A small DC motor drives the spindle of a desktop mill by a round rubber belt, and this part carries the motor, shaft down, on two level ledges 29.4 mm apart. From the shaft's axis, the ledges have M3 threads 21 mm to each side, 22 mm fore and aft; the 42 mm motor weighs 0.27 kg and has a boss 12 mm across and 3.5 mm high, with M3 threads 5 mm deep 12.5 mm fore and aft, and its pulley, 27.5 mm across, ends 2.3 mm below the ledges' top. The belt, a 142 mm ring, pulls 8 N in all when stretched to 155 mm, its path on the fast pulley step is 3 mm longer than on the slow one, and the user must be able to set the tension on both; 200 are needed a year.

The motor needs a flat seat that can shift fore and aft. A single laser-cut plate of 1.9 mm mild steel, tumbled and blackened, is enough for 0.27 kg and 8 N.

The pulley sets the thickness. The motor's boss reaches 3.5 mm down from the plate's top, and the pulley starts 2.3 mm below its underside. A plate of 1.2 mm would let them touch; 1.9 mm leaves 0.7 mm. An M3 × 6 screw then enters the motor by 4.1 mm, short of its 5 mm thread, and a low button head still clears the pulley.

Four slots let the plate move 1.5 mm either way from its middle. A 3 mm longer belt path needs the motor 1.5 mm closer, since the belt has two strands, so both steps can run at the same stretch.

The outline is 51 by 56 mm, which leaves 2.8 mm of metal outside the slots. A 12.3 mm hole clears the boss.

The part in build123d (millimetres):

```python
"""Motor plate."""

from build123d import *

MOTOR_PLATE_T = 1.9
CLEAR = {3: 3.4, 4: 4.5, 5: 5.5}  # ISO 273 medium
DC_BUSH_D = 12
DC_HOLES = 25
MOTOR_PLATE_W, MOTOR_PLATE_D, TENSION = 51, 56, 3
MOTOR_PLATE_HOLES = [(x, y) for x in (-21, 21) for y in (-22, 22)]
SIDES = (-1, 1)
CUT = Mode.SUBTRACT

with BuildPart() as plate:
    with BuildSketch():
        RectangleRounded(MOTOR_PLATE_W, MOTOR_PLATE_D, 2)
        Circle(DC_BUSH_D / 2 + 0.15, mode=CUT)
        with Locations(*[(0, s * DC_HOLES / 2) for s in SIDES]):
            Circle(CLEAR[3] / 2, mode=CUT)
        with Locations(*MOTOR_PLATE_HOLES):  # the plate slides to tension the belt
            SlotCenterToCenter(TENSION, CLEAR[3], rotation=90, mode=CUT)
    extrude(amount=MOTOR_PLATE_T)

result = plate.part
```
